An open vessel with 2 L of water stands loose on the heated floor of a CO2 incubator's chamber and keeps the air humid at 37 °C. The floor is flat over a width of 444 mm, the room ends 509 mm behind the chamber's front edge, and the lowest shelf can hang 63 mm above the floor. Users lift the vessel a little, draw it out forward and carry it full; it is autoclaved, wiped with 70% ethanol and left in, empty, during dry heat at 145 °C, and 1,000 are needed a year.

Two litres must fit under a low shelf, so the pan is wide and shallow: 254 x 305 mm and 50 mm high. That leaves 13 mm under the lowest shelf to lift it. Filled with 2 L, the water stands about 16 mm below the rim, which allows a tilt of about 6° along its length. In a pan 38 mm high it would stand only about 4 mm below the rim. That is too little to carry it without spilling: a tilt of less than 2° would bring the water over the rim.

A rim, 13 mm wide with its bend, runs all round. Fingers hook under it, and it stiffens the thin wall; full, the pan weighs about 2.7 kg. Left square, the rim's cut edge would cut fingers; it is deburred and rounded by 0.3 mm, above and below, all the way round.

The pan is drawn from 0.8 mm 304L, so it has no seam to leak or collect dirt. The shape suits one draw: walls sloped by 5°, corners of 32 mm radius for a depth of 50 mm, 10 mm round the floor and 6 mm at the rim. The pan is about 1.6 times as deep as its corner radius, which one draw allows. The same radii make it easy to wipe.

Its flat base lies on the heated floor, which warms the water directly. The steel bears the autoclave and the dry heat.

CAD program (build123d, mm):

```python
"""Water pan."""

from build123d import *

PAN_W = 254
PAN_D = 305
PAN_H = 50
PAN_T = 0.8
PAN_RIM = 13
STAND = (Align.CENTER, Align.CENTER, Align.MIN)


def pan_form(grow):
    """The inside of the pan under a flat plate, grown outward."""
    with BuildPart() as form:
        with BuildSketch(Plane.XY.offset(PAN_H - grow)):
            RectangleRounded(PAN_W - 2 * (PAN_RIM - grow), PAN_D - 2 * (PAN_RIM - grow), 32 + grow)
        extrude(amount=PAN_T - PAN_H, taper=5)
        with Locations((0, 0, PAN_H - grow)):
            Box(PAN_W + 120, PAN_D + 120, 20, align=STAND)
        fillet(form.edges().group_by(Axis.Z)[0], 10 + grow)
        fillet(form.faces().filter_by(Axis.Z).sort_by(Axis.Z)[1].inner_wires()[0].edges(), 6 - grow)
    return form.part


outside, inside = pan_form(PAN_T), pan_form(0)
with BuildPart() as pan:
    with BuildSketch():
        RectangleRounded(PAN_W, PAN_D, 32 + PAN_RIM)
    extrude(amount=PAN_H + 1)
    add(outside, mode=Mode.INTERSECT)
    add(inside, mode=Mode.SUBTRACT)
    for side in (-2, -1):  # fingers hook under the rim, so its cut edge is rounded below and above
        fillet(pan.faces().filter_by(Axis.Z).sort_by(Axis.Z)[side].outer_wire().edges(), 0.3)

result = pan.part
```
